A pool robot's handle has a cross bar made of two shells, and this note is about the lower one. Zero is the middle of the joint between them. The upper shell's outline is a 32 mm grip that widens to 98 mm beyond 94 mm from the middle; it ends at ±162. It brings seven spigots, 6.5 mm across and 1.5 long, at 0, ±52, ±103 and ±151, each cored for a 2.9 mm screw from below. Two foam floats, 37.4 x 92.9 mm and centred at ±127, reach 11.5 mm down. An arm is screwed to each end face by two 3.5 mm screws, 28 mm either side of the centre line and 7 mm below the joint. The wet robot hangs from the grip: 160 N in the middle, half the bending in each shell. Both shells shrink a little differently in the mould. Outdoors, chlorine, bare hands. 20,000 a year.

With 160 N in the middle of 324 mm the bar bends with 13 N m, of which this shell takes 6.5. I make it 14 mm deep with 2.5 mm walls and a rib 1.7 mm thick along the middle. The grip then sees about 23 MPa, roughly half the yield of ASA, which also stands the sun. Outer edges are rounded by 7 mm for the hand.

The piece is moulded, and shrinkage matters over 151 mm. Only the middle spigot gets a round socket. The other six sockets and screw holes are 0.8 mm longer than wide, so the shells may differ by 0.4 mm each way and still go together.

Screw heads sink into recesses from below and pull on a 2.5 mm web. The arms hang on this shell alone, so each end face has two solid blocks, 14 mm long, with 12 mm deep holes for thread-forming screws. Side cores form those holes.

The model, in build123d:

```python
"""Bar bottom. The joint between the shells lies at z = 140, not at zero, and this shell reaches down from it to z = 126."""

import math
from build123d import *

WALL = 2.5
DRAFT, FINE_DRAFT = 1, 0.6
SMALL_CLEAR = 3.2
SMALL_BOSS = 6.5
PILOT = 2.8
BAR_X, BAR_Z, BAR_HALF, BAR_EDGE = 162, 140, 14, 7
PAD_X, PAD_Y, GRIP_Y = 94, 49, 16
BAR_SCREWS, BAR_END_SCREWS, BAR_END_Z = (-151, -103, -52, 0, 52, 103, 151), (-28, 28), 133
SPINE_X, SPINE_T, BAR_SPIGOT = 103, 1.7, 1.5  # rib and spigots that stiffen the two shells and set them to each other
BAR_SLOT = 0.8  # the middle spigot alone sets them lengthwise: the other sockets and screw holes are this much longer than wide


def tan(a):
    return math.tan(math.radians(a))


SIDE = Location(Plane.YZ)  # turns the end faces' screw holes, drawn along z, to lie along x


def both(half):
    """An outline from its right half, mirrored in x = 0."""
    return half + [(-x, y, r) for x, y, r in reversed(half) if x]


def four(quarter):
    """An outline from its first quarter."""
    return both([(x, -y, r) for x, y, r in reversed(quarter) if y] + quarter)


def oblong(x0, x1, y0, y1, r=0):
    return [(x0, y0, r), (x1, y0, r), (x1, y1, r), (x0, y1, r)]


def outline(corners, inset=0, z=0):
    """A closed line through corners (x, y, radius), drawn in by inset."""
    points = [Vector(x, y, z) for x, y, _ in corners]
    sense = math.copysign(1, sum(a.cross(b).Z for a, b in zip(points, points[1:] + points[:1])))
    bends = []
    for k, p in enumerate(points):
        a, b = (p - points[k - 1]).normalized(), (points[(k + 1) % len(points)] - p).normalized()
        p += Vector(-a.Y - b.Y, a.X + b.X) * (sense * inset / (1 + a.dot(b)))
        turn = math.atan2(a.cross(b).Z, a.dot(b))
        r = corners[k][2] and max(corners[k][2] - inset * sense * math.copysign(1, turn), 0.3)
        t = r * math.tan(abs(turn) / 2)
        bends.append((p - a * t, p + (b - a).normalized() * r * (1 / math.cos(turn / 2) - 1), p + b * t) if r else (p,))
    edges = []
    for last, bend in zip(bends[-1:] + bends, bends):
        edges.append(Edge.make_line(last[-1], bend[0]))
        if len(bend) > 1:
            edges.append(Edge.make_three_point_arc(*bend))
    return Wire(edges)


def prism(corners, z0, z1, draft=DRAFT, inset=0, at=None):
    """A body from z0 to z1 that narrows toward z1; the outline holds at z0, or at the height at."""
    level = z0 if at is None else at
    slope = math.copysign(tan(draft), z1 - z0) * math.copysign(1, draft)
    return Solid.make_loft([outline(corners, inset + (z - level) * slope, z) for z in (z0, z1)], ruled=True)


def peg(x, y, d, z0, z1, draft=DRAFT):
    """A round boss or hole, d across at z1, that widens toward z0."""
    height, base = abs(z1 - z0), Plane((x, y, z0), (1, 0, 0), (0, 0, z1 - z0))
    return Solid.make_cone(d / 2 + height * tan(draft), d / 2, height, base) if draft else Solid.make_cylinder(d / 2, height, base)


def pilot(x, y, d, mouth, end):
    """A cored hole for a thread-forming screw, d across where the thread bites."""
    return peg(x, y, d - 2 * (abs(end - mouth) - 4) * tan(FINE_DRAFT), mouth, end, FINE_DRAFT)


def slab(x0, x1, y0, y1, z0, z1):
    return Solid.make_box(x1 - x0, y1 - y0, z1 - z0, Plane((x0, y0, z0)))


BAR_PLAN = four([(BAR_X + 30, PAD_Y, 0), (PAD_X, PAD_Y, 8), (PAD_X - 2, GRIP_Y, 10)])
SPINE = oblong(-SPINE_X, SPINE_X, -SPINE_T / 2, SPINE_T / 2)


def bar_half(way, inset):
    """The outside (or the room) of the bar's upper (1) or lower (-1) shell."""
    with BuildPart() as half:
        add(prism(BAR_PLAN, BAR_Z, BAR_Z + way * (BAR_HALF - inset), 2, inset))
        fillet([e for e in half.edges().group_by(Axis.Z)[-1 if way > 0 else 0] if abs(e.center().X) < BAR_X + 20], BAR_EDGE - inset)
    return half.part


low = BAR_Z - BAR_HALF
with BuildPart() as bar:
    add(bar_half(-1, 0))
    add(bar_half(-1, WALL) & prism(oblong(WALL - BAR_X, BAR_X - WALL, -60, 60), BAR_Z + 1, low), mode=Mode.SUBTRACT)
    add([prism(oblong(*sorted((s * (BAR_X + 1), s * (BAR_X - 14))), y - 3.6, y + 3.6), low + 1, BAR_END_Z + 3.6) for s in (1, -1) for y in BAR_END_SCREWS])
    add(slab(-BAR_X, BAR_X, -60, 60, low - 1, BAR_Z + 1), mode=Mode.INTERSECT)
    add([peg(x, 0, 10.4, low + 1, BAR_Z) for x in BAR_SCREWS] + [prism(SPINE, low + 1, BAR_Z - 0.2, FINE_DRAFT)])
    add([peg(x, 0, 6.6, low - 1, BAR_Z - BAR_SPIGOT - WALL) for x in BAR_SCREWS], mode=Mode.SUBTRACT)
    for d, depth, taper in ((SMALL_BOSS + 0.15, BAR_SPIGOT, DRAFT), (SMALL_CLEAR, BAR_HALF, 0)):  # sockets, screw holes
        with BuildSketch(Plane.XY.offset(BAR_Z)):
            Circle(d / 2)
            with Locations(*[(x, 0) for x in BAR_SCREWS if x]):
                SlotCenterToCenter(BAR_SLOT, d)
        extrude(amount=-depth, taper=taper, mode=Mode.SUBTRACT)
    add([SIDE * pilot(y, BAR_END_Z, PILOT, s * BAR_X, s * (BAR_X - 12)) for s in (1, -1) for y in BAR_END_SCREWS], mode=Mode.SUBTRACT)

result = bar.part
```
